Two of these per toy, 400,000 a year, carry current from AAA cells to a circuit board in a sealed room above. Take the battery bay's roof as datum. Each sits in an upright slot in the bay's end wall, 6.94 mm wide and 0.45 mm deep, that runs 7.9 mm down from the roof and is open at the bottom; the cell's axis is 5.3 mm below the roof. Above, it passes a hole of 1 x 1.7 mm, which is then potted, and a round 1.75 mm hole in the board, whose top is 5.5 mm above the roof, for soldering. The current is 0.35 A, with 2.1 A at stall. One of the two also gets a steel spring soldered to its face. It must stay put while being potted, and cells may leak or come in damp.

Everything lies in one plane, so the contact can be a flat blank with no bends: brass strip 0.4 mm thick, stamped, then nickel plated to resist damp and take solder.

The plate is 7 mm wide and 7.7 mm tall, which backs the middle of the cell's end and stops short of the slot's mouth. A barb on each edge stands out 0.3 mm. Its long slope leads as the contact is pushed up, and its short side bites into the slot, so the part holds itself during potting.

The tag is 1.4 mm wide. Its diagonal is 1.46 mm, so it passes the 1.75 mm hole, and it ends 6.7 mm above the roof, 1.2 mm through the board for a solder joint. Its section of 0.56 mm² carries 3.8 A/mm² at stall, which is harmless over this length. The other corners are rounded.

The model, in OpenSCAD:

```openscad
// Cell contact.

$fn = 96;

BARB = 0.3;
STRIP = 0.4;
CONTACT_W = 7;
CONTACT_LOW = -20.8;
TAG_W = 1.4;
TAG_TOP = -6.4;
HOUSE_WALL = 1.4;
FLOOR_Z = -11.7;
BAY_ROOF = FLOOR_Z - HOUSE_WALL;

// A contact in the flat, [x, y, corner radius]: y is up, from the bay's roof. Its barbs bite into the slot.
low = CONTACT_LOW - BAY_ROOF;
half = CONTACT_W / 2;
barb = [[half, low + 2, 0], [half + BARB, low + 2.2, 0], [half, low + 3.4, 0]];
right = [
    [half, low, 0.5],
    each barb,
    [half, 0, 0.5],
    [TAG_W / 2, 0, 0.2],
    [TAG_W / 2, TAG_TOP - BAY_ROOF, 0.4]
];
outline = [
    each right,
    for (i = [len(right) - 1 : -1 : 0]) [-right[i][0], right[i][1], right[i][2]]
];

function xy(p) = [p[0], p[1]];
function unit(v) = v / norm(v);

// The outline's points, with an arc at each corner that has a radius; those corners are all square.
function rounded(pts) = let (n = len(pts), steps = $fn / 4) [
    for (i = [0 : n - 1])
        let (
            p = xy(pts[i]),
            r = pts[i][2],
            a = unit(xy(pts[(i + n - 1) % n]) - p),
            b = unit(xy(pts[(i + 1) % n]) - p)
        )
        each r == 0 ? [p] : [
            for (k = [0 : steps])
                let (t = 90 * k / steps)
                p + r * (a * (1 - sin(t)) + b * (1 - cos(t)))
        ]
];

linear_extrude(STRIP)
    polygon(rounded(outline));
```
